- Keeps a drone's battery from sliding lengthwise out of its straps; one at each end.
- The pack hangs against the underside of a 2 mm tray. It weighs 2 kg, is soft-cased, 76 mm wide and 63 mm deep, with edges rounded to 4 mm.
- From the tray's middle: pack end at 95 mm, tray end at 104 mm.
- Two M3 x 8 screws come down through the tray at 98.5 mm, 11 mm to each side of the centre line.
- The battery's leads leave its end about 34 mm below the tray.
- In a 3 g stop the pack pushes with 59 N.
- Vibration, −10 to 40 °C.
- Quantity: 400 a year.

The stop rubs on a soft lithium pack for its whole life, so the material comes first. Plain nylon has no glass fibres to scratch the case, and it holds M3 threads at this load.

It is a block 32 mm wide, 6 mm thick and 10 mm deep. Standing on the screw line, it leaves 0.5 mm to the pack and ends 2.5 mm inside the tray. The pack's rounded edge uses up the first 4 mm of depth and the stop's own lower radius the last 1 mm, so 5 mm bears on the pack's flat end. The leads pass well below.

The push acts about 6.5 mm under the tray: 59 x 6.5 = 384 N mm, under 3 MPa in the block. Each screw has 6 mm of thread.

At 400 a year a mould isn't worth making. The block is milled from sheet, with 2 mm corners, a 1 mm radius round the lower rim and two holes straight through.

The radius is there for the pack: a sharp lower edge can cut its soft case when the pack pushes or is changed. It runs all round the rim, so that the stop can be fitted either way round.

The part in CadQuery (millimetres):

```python
"""Battery stop. Hangs under each end of the tray, so that the pack can't slide out of its straps. Nylon doesn't chafe the cells.
Origin: on the tray's underside, midway between the two screws; x runs along the pack."""

import cadquery as cq

BATTERY_STOP = (6, 32, 10)
BATTERY_STOP_SCREW_Y = 11
SIDES = (-1, 1)


stop = (
    cq.Workplane("XY")
    .rect(*BATTERY_STOP[:2])
    .extrude(-BATTERY_STOP[2])
    .edges("|Z")
    .fillet(2)
    .faces("<Z")
    .edges()
    .fillet(1)  # a sharp rim could cut the pack's soft case
    .faces(">Z")
    .workplane(origin=(0, 0, 0))
    .pushPoints([(0, s * BATTERY_STOP_SCREW_Y) for s in SIDES])
    .hole(3)
)

result = stop
```
